An RF generator's case has one of these walls on each side. It ties the heavy middle plate to the end panels and covers.

In mm, length from the front panel's back, height from the plate's middle:
- Middle plate: M4 threads at 90.5, 210.5, 330.5 and 450.5, height 0.
- End panels: M4 nuts at 10.5 and 530.5, height ±45. The case is 541 long.
- Covers: inner faces at ±83.9, inside bend radius 2. Skirts overlap the wall outside down to ±61.4, with M4 screws at 70.5, 290.5 and 470.5, height ±70.4.
- A cover switch inside, with M3 screws at 159.5 and 181.5, 54 from the middle: high on the right wall for the top cover, low on the left for the bottom one.
- Load: half of 23 kg, and a handle's 300 N pull forward.
- Seams must conduct.
- 1,200 a year, two in each case.

The right wall needs its switch high and the left one low, and every other hole is symmetrical about the middle height. So one part serves both sides: turned half round about its length, it puts the switch where the other cover needs it.

It is a flat, laser-cut blank of 2 mm 5052 aluminium, 541 x 162 mm, with no bend. A chromate coat lets the seams conduct. The loads act in its own plane, where sheet is strong: 300 N over 162 x 2 mm is about 1 MPa.

At 162 mm high it stops 2.9 mm short of each cover, clear of the bend's inside radius. The cover screws need a thread, and 2 mm of sheet would give M4 under three turns. Those six holes are therefore 5.4 mm, for pressed-in nuts. The others are clearance holes, 4.5 mm for M4 and 3.4 mm for M3, and their screw heads lie between the skirts.

The model, in OpenSCAD:

```openscad
// Side wall, drawn as the right one with its outer face up.
// x runs to the rear from the middle of its length, 270.5 behind the front panel's back; y is the height from the plate's middle.

$fn = 96;

PANEL_T = 4;
BODY_H = 170.8;
DEPTH = 545;
SHEET = 2;
FLANGE = 21;
BODY_L = DEPTH - PANEL_T;
WALL_H = 162;
SKIRT_SCREW_DROP = 15;
SKIRT_SCREW_Y = [-200, 20, 200];  // uneven, so that a cover goes on one way only
CORNER_SCREW_Z = [-45, 45];
PLATE_SCREW_Y = [-180, -60, 60, 180];
END_ROWS = [-(BODY_L - FLANGE) / 2, (BODY_L - FLANGE) / 2];
CLEAR_3 = 3.4;
CLEAR_4 = 4.5;
CLINCH_HOLE = 5.4;
INTERLOCK_AT = [-100, 54];  // cover switch on each side wall
INTERLOCK_PITCH = 22;

function pair(dx, centre = [0, 0]) =
    [for (i = [-1, 1]) [centre[0] + i * dx / 2, centre[1]]];

WALL_NUTS = [for (s = [-1, 1], y = SKIRT_SCREW_Y) [y, s * (BODY_H / 2 - SKIRT_SCREW_DROP)]];
WALL_HOLES = concat(
    [for (y = PLATE_SCREW_Y) [y, 0]],
    [for (y = END_ROWS, z = CORNER_SCREW_Z) [y, z]]
);

module holes(d, at = [[0, 0]]) {
    for (p = at)
        translate(p)
            circle(d = d);
}

linear_extrude(SHEET)
    difference() {
        square([BODY_L, WALL_H], center = true);
        holes(CLEAR_4, WALL_HOLES);
        holes(CLINCH_HOLE, WALL_NUTS);
        holes(CLEAR_3, pair(INTERLOCK_PITCH, INTERLOCK_AT));
    }
```
